We need a small loop that keeps a belt's strap at its height and tucks in the strap's free tail. The strap is 50 mm wide and 1.5 mm thick. In places two layers of it lie on top of each other, and both must slide through by hand. The loop sits on the fabric cover of the belt, which is 143 mm high; the strap runs along the middle. Take the strap's centre line as datum: its edges are 25 mm above and below. The loop carries only the weight and rubbing of the strap, but it goes through the wash with the belt. Five go on each belt, so 600 a year.

Two layers of strap are 3.0 mm thick, so the bridge stands 3.1 mm off the cover. That lets the tail slide but leaves it little room to work loose. Between its bends the bridge is flat for 50 mm, the width of the strap.

At each end the webbing steps down to a foot, which lies flat on the cover for 5 mm and takes the seam. That makes the keeper 76 mm long, well within the belt's height.

It is 20 mm wide and 1.5 mm thick webbing, which stands washing as well as the strap does. It is cut to length and creased before sewing, so it keeps its height and does not pinch the strap. One shape serves at all five places, whether one layer passes or two.

CAD program (build123d, mm):

```python
"""Keeper. X runs up the belt from the strap's centre line, and Z along the strap; the cover lies at Y = 0, and the bridge stands off it toward -Y."""

import math
from collections import namedtuple
from build123d import *

WEBBING_T = 1.5
CORNER = 4
BELT_STRAP_W = 50
KEEPER_W = 20
KEEPER_H = 76
KEEPER_FOOT = 6
Run = namedtuple("Run", "at heading length curve")
Strip = namedtuple("Strip", "course start end lift thick")


def way(angle):
    return Vector(math.cos(angle), math.sin(angle))


def course(*corners):
    """Runs through corners (x, y) and (x, y, radius)."""
    points = [Vector(*c[:2]) for c in corners]
    headings = [math.atan2((b - a).Y, (b - a).X) for a, b in zip(points, points[1:])]
    runs, at = [], points[0]
    for corner, point, heading, onward in zip(corners[1:], points[1:], headings, headings[1:] + headings[-1:]):
        turn, radius = (onward - heading + math.pi) % math.tau - math.pi, corner[2] if len(corner) > 2 else 0
        tangent = radius * math.tan(abs(turn) / 2)
        straight = (point - at).dot(way(heading)) - tangent
        assert straight > -1e-6, f"no room for the bend at {corner}"
        if straight > 1e-6:
            runs.append(Run(at, heading, straight, 0))
        if radius:
            arc = Run(point - way(heading) * tangent, heading, radius * abs(turn), math.copysign(1 / radius, turn))
            if runs and math.isclose(runs[-1].curve, arc.curve):
                runs[-1] = runs[-1]._replace(length=runs[-1].length + arc.length)
            else:
                runs.append(arc)
        at = point + way(onward) * tangent
    return tuple(runs)


def length(runs):
    return sum(run.length for run in runs)


def spot(runs, s, lift=0.0, z=0.0):
    """The plane at s along a course and lift to its right: x onward, y along Z, z outward."""
    for run in runs[:-1]:
        if s <= run.length:
            break
        s -= run.length
    else:
        run = runs[-1]
    turn = s * run.curve
    at = run.at + way(run.heading + turn / 2) * (2 * math.sin(turn / 2) / run.curve if run.curve else s)
    out = way(run.heading + turn - math.pi / 2)
    return Plane(at + out * lift + Vector(0, 0, z), x_dir=way(run.heading + turn), z_dir=out)


def spans(strip):
    """The stretch of each run that a strip covers: from, to, curvature."""
    s, out = 0, []
    for run in strip.course:
        a, b = max(s, strip.start), min(s + run.length, strip.end)
        if b - a > 1e-6:
            out.append((a, b, run.curve))
        s += run.length
    return out


def side_line(strip, lift):
    with BuildLine() as line:
        for a, b, curve in spans(strip):
            start, middle, end = (spot(strip.course, s, lift).origin for s in (a, (a + b) / 2, b))
            ThreePointArc(start, middle, end) if curve else Line(start, end)
    return line.line


def plan(strip):
    """A strip seen on edge."""
    lifts = (strip.lift, strip.lift + strip.thick)
    with BuildSketch() as sketch:
        with BuildLine():
            for lift in lifts:
                add(side_line(strip, lift))
            for s in (strip.start, strip.end):
                Line(*(spot(strip.course, s, lift).origin for lift in lifts))
        make_face()
    return sketch.sketch


def whole(runs, thick, lift=0):
    return Strip(runs, 0, length(runs), lift, thick)


def end_edges(edges, strip, s):
    """The two short edges at one end of a strip."""
    middle = spot(strip.course, s, strip.lift + strip.thick / 2).origin
    return [e for e in edges if math.hypot((e.center() - middle).X, (e.center() - middle).Y) < 0.01 and e.length < strip.thick + 0.5]


KEEPER_RISE = 2 * WEBBING_T + 0.1
KEEPER = whole(course((-KEEPER_H / 2, 0), (KEEPER_FOOT - KEEPER_H / 2, 0, CORNER), (-BELT_STRAP_W / 2 - 1, -KEEPER_RISE, CORNER),
                      (BELT_STRAP_W / 2 + 1, -KEEPER_RISE, CORNER), (KEEPER_H / 2 - KEEPER_FOOT, 0, CORNER), (KEEPER_H / 2, 0)), WEBBING_T)
strip = KEEPER
width = KEEPER_W
corners = (0, 0)

with BuildPart() as part:
    extrude(plan(strip), width / 2, dir=(0, 0, 1), both=True)
    for s, radius in zip((strip.start, strip.end), corners):
        if radius:
            fillet(end_edges(part.edges(), strip, s), radius)

result = part.part
```
